A solid-state relay switches the heaters of a bench oven and gives off about 5 W. Please design the part that cools it and hangs it under the oven's top sheet.

Take the relay's centre as datum. Its metal base is 60 x 45 mm, with holes for M4 screws 47.6 mm apart along its length, and it is 23 mm tall. On the same line, two M4 studs reach 12 mm down from the top sheet, 74 mm apart. Each has a welded foot 5.5 mm across and 1 mm high. The part must lie flat on the sheet in spite of them.

A small fan moves air at about 43 °C along the line of the studs. Insulation lies 62 mm below the sheet. The relay's screws are driven from below, and it must come off without loosening the part from the sheet. 3,000 are needed each year.

The relay needs a flat seat, and the air passes along one line, so a constant section suits both. I have a 6063 profile extruded with its fins along the airflow, sawn to 88 mm, then drilled and tapped in a jig.

The base is 84 mm wide and 6 mm thick, so the M4 threads for the relay are one and a half diameters long. The relay can then be changed with the part left in place. Three fins on each side, 20 mm high and 1.5 mm thick, leave 53 mm free between them, or 4 mm on each side of the relay.

The fins' faces add up to 6 x 2 x 20 x 88 = 21,000 mm². At an assumed 10 W/m²K, 5 W warms them by about 24 °C; this is to be tested.

The stud holes are 5 mm, countersunk to 8 mm on the upper side. That clears the welded feet, so the base lies flat on the sheet.

CAD program (CadQuery, mm):

```python
"""Heat sink, drawn upside down: z = 0 is the face against the top sheet, and +z points down.

The relay's centre lies on the z axis, and the studs' line runs along x.
"""

import cadquery as cq

SIDES = (-1, 1)
STUD_HOLE = {3: 3.7, 4: 5}
RELAY_PITCH = 47.6
SINK_L, SINK_W, SINK_BASE, SINK_PITCH, SINK_RELIEF = 88, 84, 6, 74, 8
FIN_H, FIN_T, FIN_PITCH, FINS = 20, 1.5, 7, 3

sink = (
    cq.Workplane("XY")
    .box(SINK_L, SINK_W, SINK_BASE, centered=(True, True, False))
    .faces(">Z")
    .workplane(origin=(0, 0, 0))
    .pushPoints([(0, s * ((SINK_W - FIN_T) / 2 - k * FIN_PITCH)) for s in SIDES for k in range(FINS)])
    .rect(SINK_L, FIN_T)
    .extrude(FIN_H)
)

sink = (
    sink.faces("<Z")
    .workplane(origin=(0, 0, 0))
    .pushPoints([(s * RELAY_PITCH / 2, 0) for s in SIDES])
    .hole(4)
    .faces("<Z")
    .workplane(origin=(0, 0, 0))
    .pushPoints([(s * SINK_PITCH / 2, 0) for s in SIDES])
    .cskHole(STUD_HOLE[4], SINK_RELIEF, 90)  # clears the studs' flanges
)

result = sink
```
